Design the housing that carries a robot joint's drive and passes its load to the next link. Datum: z = 0 in the output seam, z along the joint; the next link leaves along +x at z = 90.

- **Reducer:** case 112 across, front face at z = 15; twelve M5 threads on radius 50.5, first at 15°; a 4 mm dowel there at 0°.
- **Output seal:** 75 × 85 × 7, from z = 7. A rubber ring 124 across wipes the face at z = 7. The output flange lies before that face in a 111 mm socket, its near side at z = 4.3.
- **Motor:** 113.8 across, z = 74 to 114, sheds its heat into you. The drive enters from the rear.
- **Next link:** spigot 110.94 across, end at x = 65.5, with sixteen radial M5 threads at x = 71.3 and a 4 mm pin at x = 72, on the −z side; the first thread is 11.25° from the pin. The face behind the spigot is at x = 79; a rubber ring 124 across and 1.5 thick covers the screws, from x = 65.5 to that face.
- **Rear cap:** 124.4 across at z = 110.8, narrowing by 1° a side toward the rear, wall 2.6, on a plane through z = 136.5 that rises 18.5° toward +x; foam gasket, 2 mm pressed to 1.35.

Peak torque and bending are 410 N m. IP54, knocks; 1,000 a year.

At 1,000 a year a metal mould pays, so this is gravity die-cast A356 over one sand core, with the seats machined afterwards. Aluminium also carries off the motor's heat.

The barrel is 124 mm across outside and 114 inside, which leaves 5 mm of wall and 0.1 mm a side for heat paste round the motor. The front wall is 8 mm thick, with the screw heads sunk 3.1 mm into it. The other 1.9 mm of each head stands out to z = 5.1, which clears the output flange by 0.8 mm.

The 112 mm seat already centres the reducer. Its dowel therefore stands in a radial slot and only clocks it; a round hole would fight the seat.

The side branch ends in a 111 mm socket with a 5 mm lip. The lip takes the radial countersunk screws, and a notch in it takes the pin, so the link fits one way only.

A 3.2 mm lip on the slanted rim stands inside the cap with 0.2 mm of play. A knock on the cap goes into the casting and not into the cap's screws.

The part in CadQuery (millimetres):

```python
"""Shoulder housing."""

import math
import cadquery as cq

SLIP = 0.04
LEAD_IN, EDGE_BREAK = 0.5, 0.3  # chamfers: where a part goes in, and where a hand meets a cut edge
DOWEL_FLOAT = 1  # of the reducer's dowel along its slot
SEAM_GAP = 0.5  # between a socket's end and the face that turns over it
RING_THICK = 1.5
GASKET = 2.0
GASKET_SQUEEZE = 0.65
CAP_DRAFT, CAP_WALL, CAP_PROUD = 1.0, 2.6, 0.2
CAP_SPIGOT, CAP_SPIGOT_EDGE, CAP_PLAY = 3.2, 0.3, 0.2  # the lip on a housing's rim that stands in its cap: height, lead-in, and play a side
BADGE_RISE = 0.8
CLEARANCE = {2.5: 2.9, 3: 3.4, 4: 4.5, 5: 5.5, 6: 6.6, 8: 9}
COUNTERBORE = {2.5: 5, 3: 6, 4: 8, 5: 9.5, 6: 11, 8: 15}
SUNK_HEAD, SUNK_BELOW = 2, 0.2  # DIN 7991 head over thread; its depth under a round face

# z runs from the middle of the seam at its output to its cap, and the branch points along +x.
d, length, branch_z, branch_x, ring, blend = 124, 164, 90, 72, 13, 3
rim_z, rim_slope = 136.5, 18.5
badge = ((-34, 104), (-50, 99), (-66, 95), (-62, 66), (-60, 70), (-50, 88))
bore, branch_bore, socket_d = 114, 104, 111
seam_screw = (5, 12, 16)
front_wall, front_screw, front_screw_r, dowel = 8, (5, 12, 12), 50.5, 4
seal = (75, 85, 7)
gear_d = 112

r = d / 2
lip_r = r - RING_THICK
face_z = ring / 2 + SEAM_GAP
gear_z = face_z + front_wall

sin, cos = math.sin(math.radians(rim_slope)), math.cos(math.radians(rim_slope))
branch_frame = cq.Plane(origin=(branch_x, 0, branch_z), xDir=(0, 0, -1), normal=(1, 0, 0))
rim_frame = cq.Plane(origin=(0, 0, rim_z), xDir=(cos, 0, sin), normal=(-sin, 0, cos))


def tan(degrees):
    return math.tan(math.radians(degrees))


def socket():
    """Clears the outside of the groove, the lip and the socket's floor; z = 0 in the middle of the ring."""
    points = [
        (0, 2 * ring), (r + 3, 2 * ring), (r + 3, -ring / 2),
        (lip_r, -ring / 2), (lip_r, ring / 2 - 0.3), (lip_r - 0.3, ring / 2),
        (socket_d / 2 + LEAD_IN, ring / 2), (socket_d / 2, ring / 2 - LEAD_IN), (socket_d / 2, -ring / 2),
        (branch_bore / 2, -ring / 2), (branch_bore / 2, -branch_x), (0, -branch_x),
    ]
    tool = cq.Workplane("XZ").polyline(points).close().revolve(360, (0, 0, 0), (0, 1, 0))
    return cq.Workplane(obj=tool.val().moved(branch_frame.location))


def socket_holes():
    size, _, count = seam_screw
    hole_r = CLEARANCE[size] / 2
    seam_sink = SUNK_HEAD * size + 2 * SUNK_BELOW
    # Toward the lip's root, which leaves metal between the countersinks and its end.
    seam_screw_z = seam_sink / 2 + 0.5 - ring / 2
    above = 1.02  # the cone nicks the groove's shoulder
    end = socket_d / 2 - lip_r - 0.5
    hole = (
        cq.Workplane("XY")
        .polyline([(above, 0), (above, seam_sink / 2 + above), (hole_r - seam_sink / 2, hole_r), (end, hole_r), (end, 0)])
        .close()
        .revolve(360, (0, 0, 0), (1, 0, 0))
    )
    return (
        cq.Workplane(branch_frame)
        .workplane(offset=seam_screw_z)
        .polarArray(lip_r, 180 / count, 360, count)
        .eachpoint(lambda place: hole.val().moved(place), useLocalCoordinates=True)
    )


def socket_notch():
    """The notch in the lip. It takes the spigot's pin, so the seam closes in one position only."""
    width, floor = dowel + SLIP, -dowel / 2 - 0.3
    return (
        cq.Workplane(branch_frame)
        .workplane(offset=floor)
        .center(socket_d / 2 - 1, 0)
        .box(r - socket_d / 2, width, ring, centered=(False, True, False))
    )


def housing_skin():
    """Barrel and branch, blended, with the raised shield on the back. Its flanks are drawn from behind and its top edge from the side, so none overhangs."""
    tip, upper, corner, *lower = badge
    flank = [(math.sqrt((r + BADGE_RISE / 2) ** 2 - x * x), z) for x, z in (*lower, tip)]
    shield = (
        cq.Workplane("YZ")
        .spline([(-y, z) for y, z in flank[::-1]] + flank)
        .lineTo(0, length)
        .close()
        .extrude(-d)
    )
    side = (
        cq.Workplane("XZ")
        .moveTo(*tip)
        .threePointArc(upper, corner)
        .lineTo(corner[0], 0)
        .lineTo(tip[0], 0)
        .close()
        .extrude(d, both=True)
    )
    shell = cq.Workplane("XY").circle(r + BADGE_RISE).circle(r - 1.5).extrude(length)
    shield = shield.intersect(side).intersect(shell)

    branch = cq.Workplane("YZ").center(0, branch_z).circle(r - 0.5).extrude(branch_x + ring)
    return (
        cq.Workplane("XY", origin=(0, 0, face_z))
        .circle(r)
        .extrude(length + 20 - face_z)
        .union(branch)
        .edges("%BSPLINE")
        .fillet(blend)
        .union(shield)
    )


def housing_front():
    """The machined front wall: seal pocket, shoulder, and the reducer's seat."""
    seal_r = seal[1] / 2
    points = [
        (0, 0), (seal_r + LEAD_IN, 0),
        (seal_r + LEAD_IN, face_z), (seal_r, face_z + LEAD_IN), (seal_r, face_z + seal[2]),
        (seal_r - 1.5, face_z + seal[2]), (seal_r - 1.5, gear_z),
        (gear_d / 2, gear_z), (gear_d / 2, gear_z + 8), (bore / 2, gear_z + 10),
        (bore / 2, length + 20), (0, length + 20),
    ]
    return cq.Workplane("XZ").polyline(points).close().revolve(360, (0, 0, 0), (0, 1, 0))


def dowel_slot():
    """The seat centres the reducer, so its dowel lies in a radial slot and only clocks it"""
    width = dowel + SLIP
    return (
        cq.Workplane("XY", origin=(front_screw_r, 0, face_z))
        .slot2D(DOWEL_FLOAT + width, width)
        .extrude(front_wall)
    )


def cap_spigot_oval():
    """Centre and half axes, on the slanted rim, of the lip that fills the cap's mouth."""
    cap_low_z = rim_z - r * tan(rim_slope) - 5  # where the cap's draft starts, below the rim

    def room(side):
        rise = rim_z + side * r * sin / cos + CAP_SPIGOT - cap_low_z
        return r + CAP_PROUD - CAP_WALL - CAP_PLAY - rise * tan(CAP_DRAFT)

    back, front = (CAP_SPIGOT * sin - room(-1)) / cos, ((GASKET - GASKET_SQUEEZE) * sin + room(1)) / cos
    return (front + back) / 2, (front - back) / 2, room(0)


def cap_spigot():
    """Takes a knock on the cap straight into the casting"""
    centre, *half_axes = cap_spigot_oval()
    return (
        cq.Workplane(rim_frame)
        .center(centre, 0)
        .ellipse(*half_axes)
        .extrude(CAP_SPIGOT)
        .faces(">Z")
        .edges()
        .chamfer(CAP_SPIGOT_EDGE)
    )


above_rim = cq.Workplane(rim_frame).rect(2 * d, 2 * d).extrude(d)
size, _, count = front_screw
front_head_depth = round(0.62 * size, 1)

housing = (
    housing_skin()
    .cut(above_rim)
    .faces("<Z")
    .edges()
    .chamfer(EDGE_BREAK)
    .union(cap_spigot())
    .cut(housing_front())
    .cut(socket())
    .cut(socket_notch())
    .faces("<Z")
    .workplane(origin=(0, 0, face_z))
    .polarArray(front_screw_r, 180 / count, 360, count)
    .cboreHole(CLEARANCE[size], COUNTERBORE[size], front_head_depth, front_wall + 0.5)
    .cut(socket_holes())
    .cut(dowel_slot())
)

result = housing
```
